- Encloses the speed controller under a drone's motor and carries the spray nozzles below it.
- Datum: rotor axis at the seam with the motor pod; x outward along the arm, z up.
- Pod: 100 mm round, tapering toward the arm at -x, to 43 mm wide at x = -53.5; M3 threads at (±21, ±30), pointing up.
- Arm: a 35 mm tube that ends at x = -54, in a clamp that ends at x = -55; the controller's leads, two of 4.5 mm and one of 3 mm, come out of it above the hose.
- Controller: 56 x 40 mm centred on x = 8, down to z = -14.4.
- Nozzle stem: a 44 mm flange under the cover on the rotor axis; four 3.5 mm self-tapping screws on a 16.5 mm radius, in line with the M3 threads.
- Hose: 8 mm, comes in along the arm and leaves downward at x = -32.
- Lamp lens: 50 x 14 mm oval toward +x, centred on z = 0.
- Air: at least 300 mm² of inlet from below.
- Load: nozzles of about 0.2 kg, at 2 g, and knocks in handling.
- Pesticide mist. 12,000 a year.

The cover hangs the nozzles, so it needs more stiffness than a plain lid. I mould it in PA6 with 30% glass, 2.5 mm thick, as a bowl 27 mm deep with a chin that closes the side toward the arm.

Four hollow pillars rise from the floor to the seam. Short M3 screws go up inside them and clamp only 2.5 mm of plastic. Ribs join opposite pillars across the floor, and the bosses for the stem's screws stand on these ribs, so a knock on the nozzles goes straight to the pod. Glass-filled nylon cracks under knocks where a root is sharp, so the ribs, bosses and pillars have a radius of 1 mm where they rise from the floor, and in the upright corners where they join each other.

Nine 7 mm inlets give 346 mm². They lie on a 27 mm radius, just outside the stem's 44 mm flange. The hose has its own hole of about 13 mm.

The plastic enters at the middle of the floor, so it fills the round shell evenly, and the gate mark disappears under the stem. Pins in the cavity half form the pillars' hollows.

The model, in build123d:

```python
"""Pod cover."""

import functools
import math
from build123d import *

DRAFT = 1  # degrees, on cast and moulded walls
SHUT_OFF = 4  # degrees, where one half of a mould or die closes on the other
WALL = 2.5  # moulded shells
ROOT_R = 1  # at the roots of ribs, bosses and pillars, where glass-filled nylon would crack
CLEAR = {3: 3.4, 4: 4.5, 5: 5.5, 6: 6.6}  # ISO 273 clearance holes
TAPPING_PILOT = 2.8
TAPPING_CLEAR = 3.9
POD_R = 50
CHIN_END, CHIN_SIDE, CHIN_ANGLE, CHIN_KNEE, CHIN_DEPTH = -53.5, 49.5, 127, 10, 20  # fairs the pod into the clamp
PORT_R = 10
COVER_DEPTH, COVER_KNEE, COVER_FLOOR_R = 27, 15, 34
COVER_SCREWS = [(x, y) for x in (-21, 21) for y in (-30, 30)]
INLET_D, INLET_R, INLETS = 7, 27, (0, 25, 80, 100, 150)  # the motor draws air in through the cover's floor
HOSE_X, HOSE_HOLE = -32, 13
LENS_W = 50
LENS_H = 14
STEM_SCREW_R = 16.5
STEM_BOSS = 8.5


def tan(degrees):
    return math.tan(math.radians(degrees))


def polar(r, degrees):
    return r * math.cos(math.radians(degrees)), r * math.sin(math.radians(degrees))


def round_about(r, angles):
    """Points at these angles from x, and their mirror images."""
    return [polar(r, a) for a in sorted({side * angle for angle in angles for side in (1, -1)})]


def post(d, z0, z1, at=(0, 0), draft=DRAFT, mode=Mode.ADD):
    """A round boss or core pin, d across at z0, that narrows toward z1."""
    narrow = d / 2 - abs(z1 - z0) * tan(draft)
    with Locations((*at, (z0 + z1) / 2)):
        if draft:
            Cone(*((d / 2, narrow) if z1 > z0 else (narrow, d / 2)), abs(z1 - z0), mode=mode)
        else:
            Cylinder(d / 2, abs(z1 - z0), mode=mode)


def outline(points, radius=0):
    with BuildSketch() as sketch:
        area = sum(a[0] * b[1] - a[1] * b[0] for a, b in zip(points, [*points[1:], points[0]]))
        Polygon(*(points if area > 0 else points[::-1]), align=None)
        if radius:
            fillet(sketch.vertices(), radius)
    return sketch.sketch


def slot(length, width, angle=0):
    with BuildSketch() as sketch:
        SlotOverall(length, width, rotation=angle)
    return sketch.sketch


def drafted(plan, z0, z1, draft=DRAFT, mode=Mode.ADD):
    """The plan, true to size at z0, drawn toward z1 with draft."""
    extrude(Pos(0, 0, z0) * plan, abs(z1 - z0), dir=(0, 0, 1 if z1 > z0 else -1), taper=draft, mode=mode)


def sharp_edges(part, inside=True):
    """The edges in a solid's inside corners, or on its outside ones; a blunt knee doesn't count."""
    first, found = {}, ShapeList()
    for face in part.faces():
        for edge in face.edges():
            other = first.setdefault(edge, face)
            if other is not face:
                a, b = face.normal_at(edge @ 0.5), other.normal_at(edge @ 0.5)
                if a.get_angle(b) > 35 and (a.cross(b).dot(edge % 0.5) < 0) == inside:
                    found.append(edge)
    return found


def turned(profile, mode=Mode.ADD):
    """Revolves a list of (radius, z) about Z."""
    revolve(Plane.XZ * outline(profile), Axis.Z, mode=mode)


def faceted(planes, radius, inset=0):
    """A block cut to the facets and their mirror images, with all edges rounded; inset gives the room inside a wall."""
    with BuildPart() as block:
        Box(1200, 1200, 1200)
        for plane in planes:
            (x, y, z), (u, v, w) = plane.origin, plane.z_dir
            for side in (1, -1) if abs(v) > 1e-6 else (1,):
                split(bisect_by=Plane((x, side * y, z), z_dir=(u, side * v, w)).offset(-radius), keep=Keep.BOTTOM)
        offset(amount=radius - inset, kind=Kind.ARC)
    return block.part


def along_arm(d, x0, x1, y=0, mode=Mode.ADD):
    add(Solid.make_cylinder(d / 2, x1 - x0, Plane((x0, y, 0), x_dir=(0, 1, 1), z_dir=(1, 0, 0))), mode=mode)


def lens_window(play=0):
    """An oval across the seam between pod and cover."""
    with BuildPart() as window:
        extrude(Plane.YZ.offset(POD_R - 11) * slot(LENS_W - 2 * play, LENS_H - 2 * play), 20, dir=(1, 0, 0))
    return window.part


@functools.cache
def bowl(inset=0):
    r, (u, v) = POD_R - inset, polar(1, CHIN_ANGLE)
    side = Vector(u, v, 0) * CHIN_SIDE
    chin = [Plane(side, z_dir=(u, v, -tan(3))), Plane(side - Vector(0, 0, CHIN_KNEE), z_dir=(u, v, -1)), Plane((CHIN_END, 0, 0), z_dir=(-1, 0, -tan(3))),
            Plane((-POD_R / 2, 0, 0), z_dir=(1, 0, 0)), Plane((0, 0, -CHIN_DEPTH), z_dir=(0, 0, -1)), Plane((0, 0, 10), z_dir=(0, 0, 1))]
    with BuildPart() as form:
        turned([(0, 0), (r, 0), (r - COVER_KNEE * tan(3), -COVER_KNEE + inset * 0.45), (COVER_FLOOR_R - inset * 0.35, inset - COVER_DEPTH), (0, inset - COVER_DEPTH)])
        fillet(form.edges().filter_by(GeomType.CIRCLE).sort_by(Axis.Z)[:2], 7 - inset)
        add(faceted(chin, 4, inset))
        split(bisect_by=Plane.XY, keep=Keep.BOTTOM)
    return form.part


def stem_screws():
    """On the ribs that tie the cover's pillars together."""
    return [(STEM_SCREW_R * x / math.hypot(x, y), STEM_SCREW_R * y / math.hypot(x, y)) for x, y in COVER_SCREWS]


def pillar(at, low, high, d=12):
    """A hollow pillar that a screw goes up from below."""
    post(d + 2 * (high - low) * tan(DRAFT / 2), low, high, at, DRAFT / 2)


def pillar_hole(at, low, high, d=12, hole=TAPPING_CLEAR):
    post(d - 4 + 2 * (high - low) * tan(DRAFT / 2), low, high - WALL, at, DRAFT / 2, Mode.SUBTRACT)
    post(hole, high - WALL, high, at, 0, Mode.SUBTRACT)


def hose_way():
    with BuildPart() as room:
        post(HOSE_HOLE + 0.5, -COVER_DEPTH - 1, WALL + 6 - COVER_DEPTH, (HOSE_X, 0), SHUT_OFF)
    return room.part


floor = WALL - COVER_DEPTH
with BuildPart() as cover:
    for at in COVER_SCREWS:
        pillar(at, -COVER_DEPTH, 0, 10.4)
    for at in stem_screws():
        post(7.4, floor - 1, floor + STEM_BOSS, at)
    for x, y in COVER_SCREWS[:2]:
        drafted(slot(2 * math.hypot(x, y), 2, math.degrees(math.atan2(y, x))), floor - 1, floor + STEM_BOSS - 0.5)
    add(bowl(WALL / 2), mode=Mode.INTERSECT)
    add(bowl() - bowl(WALL))
    # The roots lie below the ribs' tops, and clear of the chin
    fillet(sharp_edges(cover.part).filter_by_position(Axis.X, -30, 30).filter_by_position(Axis.Z, floor - 0.1, floor + STEM_BOSS - 1), ROOT_R)
    for at in COVER_SCREWS:
        pillar_hole(at, -COVER_DEPTH - 1, 0, 10.4, CLEAR[3])
    for at in stem_screws():
        post(TAPPING_PILOT + 0.15, -COVER_DEPTH, floor + STEM_BOSS, at, DRAFT / 2, Mode.SUBTRACT)
    add(hose_way(), mode=Mode.SUBTRACT)
    for at in round_about(INLET_R, INLETS):
        post(INLET_D, -COVER_DEPTH, floor, at, 0, Mode.SUBTRACT)
    along_arm(2 * PORT_R, CHIN_END - 2, -POD_R + 8, mode=Mode.SUBTRACT)
    add(lens_window(), mode=Mode.SUBTRACT)

result = cover.part
```
